Needed 25 times a year, this fastener clamps a bronze bearing sleeve to an aluminium block with 3.3 kN, up to 4.4 kN, and its head keeps a swinging lever on that sleeve without gripping it. From the sleeve's outer end as datum, the sleeve's 6.2 mm bore, chamfered to 6.8 mm at the mouth, runs 10.1 mm deep, and an M6 thread in the block follows from 11.6 to 27.1 mm. The lever's bore is 9 mm with a chamfer to 9.6 mm, its face lies 0.1 mm below the datum, and a guard passes 9.4 mm above it.

A standard M6 hexagon head, 10 mm across flats, has a bearing face too small to cover the lever's 9.6 mm chamfer. I turn the bolt from 13 mm hexagon bar, which gives a flat face 12.6 mm across: 1.5 mm of overlap all round. The head is 5 mm high, under the guard and tall enough for a spanner.

The 6 mm shank runs the full 10.1 mm of the sleeve. A relief 4.6 mm across separates it from the thread, which ends 22.1 mm down. About 10 mm of thread engages the aluminium, over one and a half diameters, and it cannot bottom.

The relief is the weakest section: 3,300 / 16.6 = 199 MPa, or 265 MPa at the highest clamp. Heat-treated 42CrMo4 carries that well. A 0.4 mm fillet under the head fits inside the sleeve's chamfer. Nickel plating keeps off rust, with the thread masked.

The model, in FreeCAD:

```python
"""Pivot bolt. Its wide head keeps the rocker on the sleeve; z = 0 is the head's underside."""

import FreeCAD as App
import Part
from FreeCAD import Vector
from math import cos, pi, radians, sin, sqrt, tan

BEVEL = 0.5
ROCKER_T = 6
HEAD_AF, HEAD_H, HEAD_FACE_D, HEAD_CONE = 13, 5, 12.6, 30
HEAD_FILLET = 0.4
PIVOT_THREAD = 6
PIVOT_THREAD_L = 12
PIVOT_RELIEF_D = 4.6
PIVOT_RELIEF_W = 2
PIVOT_TIP = 0.7
END_FLOAT = 0.1
THRUST_T = 1
SLEEVE_IN = 3
JOURNAL_L = ROCKER_T + END_FLOAT
SLEEVE_H = THRUST_T + JOURNAL_L
SHANK_L = SLEEVE_H + SLEEVE_IN


def section(points):
    """A half section in (radius, z), to be revolved about z."""
    return Part.Face(Part.makePolygon([Vector(r, 0, z) for r, z in points + points[:1]]))


face, corner = HEAD_FACE_D / 2, HEAD_AF / sqrt(3) + BEVEL
cone = (corner - face) * tan(radians(HEAD_CONE))
thread, end = PIVOT_THREAD / 2, SHANK_L + PIVOT_THREAD_L
axis = Vector(0, 0, 1)

hexagon = [Vector(HEAD_AF / sqrt(3) * cos(i * pi / 3), HEAD_AF / sqrt(3) * sin(i * pi / 3), 0) for i in range(6)]
head = Part.Face(Part.makePolygon(hexagon + hexagon[:1])).extrude(Vector(0, 0, HEAD_H))
head = head.common(section([(0, 0), (face, 0), (corner, cone), (corner, HEAD_H - cone), (face, HEAD_H), (0, HEAD_H)]).revolve(Vector(), axis, 360))
shank = section([(0, 0), (0, -end), (thread - PIVOT_TIP, -end), (thread, PIVOT_TIP - end), (thread, -SHANK_L - PIVOT_RELIEF_W),
                 (PIVOT_RELIEF_D / 2, -SHANK_L - PIVOT_RELIEF_W), (PIVOT_RELIEF_D / 2, -SHANK_L), (thread, -SHANK_L), (thread, 0)]).revolve(Vector(), axis, 360)
bolt = head.fuse(shank).removeSplitter()
bolt = bolt.makeFillet(HEAD_FILLET, [e for e in bolt.Edges if isinstance(e.Curve, Part.Circle)
                                     and abs(e.Curve.Center.z) < 1e-4 and abs(e.Curve.Radius - thread) < 1e-4])

result = bolt
Part.show(result)
```
